Two M10 carriage bolts hold the rear unit of a weight bench. They pass upward through a steel tube 50 mm high with 2 mm walls. Tightening them, to about 10 kN each, would crush the tube, so each bolt needs a part inside the tube that takes the force. The same part has to stop the bolt from turning, because the customer has only one spanner.

Take the tube's lower outer face as datum. The lower wall has a 20.25 mm hole and the upper wall an 11 mm hole on the same axis. The bolt's domed head, 24 mm across, pulls up against the datum face. Under the head is a square neck 6 mm long, nominally 10 mm wide and up to 10.58 mm. The part stays in the tube for good and is coated with it.

Quantity: 40,000 a year.

The part is a tubular strut 48 mm long: it starts flush with the lower face and stands against the underside of the upper wall. Its body is 16 mm across with an 11 mm bore, which leaves 106 mm² of steel. The 10 kN clamp makes 94 MPa in it.

A square socket in the lower end holds the bolt's neck. It is 11.5 mm wide, so the largest neck still enters after coating, and 8 mm deep for a 6 mm neck. Its diagonal is 16.3 mm and would break out of the 16 mm body. The end is therefore a collar 20 mm across and 10 mm long, with almost 1.9 mm of metal at the square's corners. It fills the hole in the lower wall, where it can be welded. A 4 mm cone leads from collar to body.

At 40,000 a year I have it cold headed from C10C: the collar is upset, and the square is formed along with the bore, with no cutting.

The part in CadQuery (millimetres):

```python
"""Bolt sleeve. The collar's face is z = 0; the other end stands against the cross tube's upper wall."""

import cadquery as cq

TUBE_H = 50
TUBE_WALL = 2
BOLT_HOLE = 11
BOLT_SLEEVE_D, COLLAR_D, COLLAR_L, COLLAR_CONE = 16, 20, 10, 4  # the collar sits in the cross tube's lower wall
SOCKET_W, SOCKET_L = 11.5, 8  # the square in the collar holds the neck of a DIN 603 M10 bolt
BOLT_SLEEVE_L = TUBE_H - TUBE_WALL

sleeve = (
    cq.Workplane("XZ")
    .polyline([
        (0, 0),
        (COLLAR_D / 2, 0),
        (COLLAR_D / 2, COLLAR_L),
        (BOLT_SLEEVE_D / 2, COLLAR_L + COLLAR_CONE),
        (BOLT_SLEEVE_D / 2, BOLT_SLEEVE_L),
        (0, BOLT_SLEEVE_L),
    ])
    .close()
    .revolve(360, (0, 0), (0, 1))
    .faces(">Z")
    .workplane(origin=(0, 0, BOLT_SLEEVE_L))
    .hole(BOLT_HOLE)
    .cut(cq.Workplane("XY").box(SOCKET_W, SOCKET_W, SOCKET_L, centered=(True, True, False)))
)

result = sleeve
```
